A 22 mm water pipe with spray nozzles runs across the top of a dredging head, and needs supports: four a robot, 240 a year.

Measure from the head's flat top, which is 4 mm steel sheet. The pipe's axis lies 62 mm above it. The pipe is held by a bought two-part clamp that lies on its side, with its foot 24 mm behind the pipe's axis. That foot is 46 mm high and 26 mm wide, centred at the pipe's height. Two M6 screws, 34 mm apart one above the other, come through the clamp and reach 9 mm past its foot.

The pipe weighs little, but people will grab it: allow 300 N fore and aft at its height. The head works in silty water.

A flat post is enough here, cut from 8 mm mild steel by laser, welded upright on the sheet and painted with the head. It needs no bend and no loose bracket.

The 300 N pull acts 62 mm up, so the foot sees 18.6 N m. A section 26 mm wide and 8 mm thick has 277 mm³, which gives 67 MPa, well under the steel's 235.

The thickness also gives the M6 threads 8 mm of length, so the clamp's screws go straight into the post and no nut has to be held behind it.

Width follows the clamp, 26 mm. The post stands 88 mm high, 3 mm above the clamp's foot, so the clamp rests on steel all over. The two upper corners are rounded to 4 mm for hands and hoses.

The model, in build123d:

```python
"""Bar post. y points up. The origin lies at the pipe's height, 62 mm above the head's flat top, on the face that takes the clamp; the steel lies behind it, toward -z."""

import functools
from build123d import *

SIDES = (-1, 1)  # the lower screw, then the upper
RAIL_T = 8
CLAMP_SPAN = 34
CLAMP_W = 26
CREST = (42, 130)
HOOD_TOP = CREST[1]
BAR = (-23, 192)
piece = functools.cache


def outline(corners, radius=0):
    """A closed sketch through corners; a third number rounds that corner."""
    with BuildSketch() as sketch:
        Polygon(*[c[:2] for c in corners], align=None)
        for corner in corners:
            if r := corner[2] if len(corner) > 2 else radius:
                fillet(sketch.vertices().sort_by_distance((*corner[:2], 0))[0], r)
    face = sketch.face()
    return face if face.normal_at().Z > 0 else -face


CLAMP_HOLES = [Pos(0, y * CLAMP_SPAN / 2) for y in SIDES]


@piece
def make_bar_post():
    with BuildPart() as post:
        with BuildSketch():
            add(outline([(-CLAMP_W / 2, HOOD_TOP - BAR[1]), (CLAMP_W / 2, HOOD_TOP - BAR[1]), (CLAMP_W / 2, 26, 4), (-CLAMP_W / 2, 26, 4)]))
            with Locations(*CLAMP_HOLES):
                Circle(6 / 2, mode=Mode.SUBTRACT)
        extrude(amount=-RAIL_T)
    return post.part


result = make_bar_post()
```
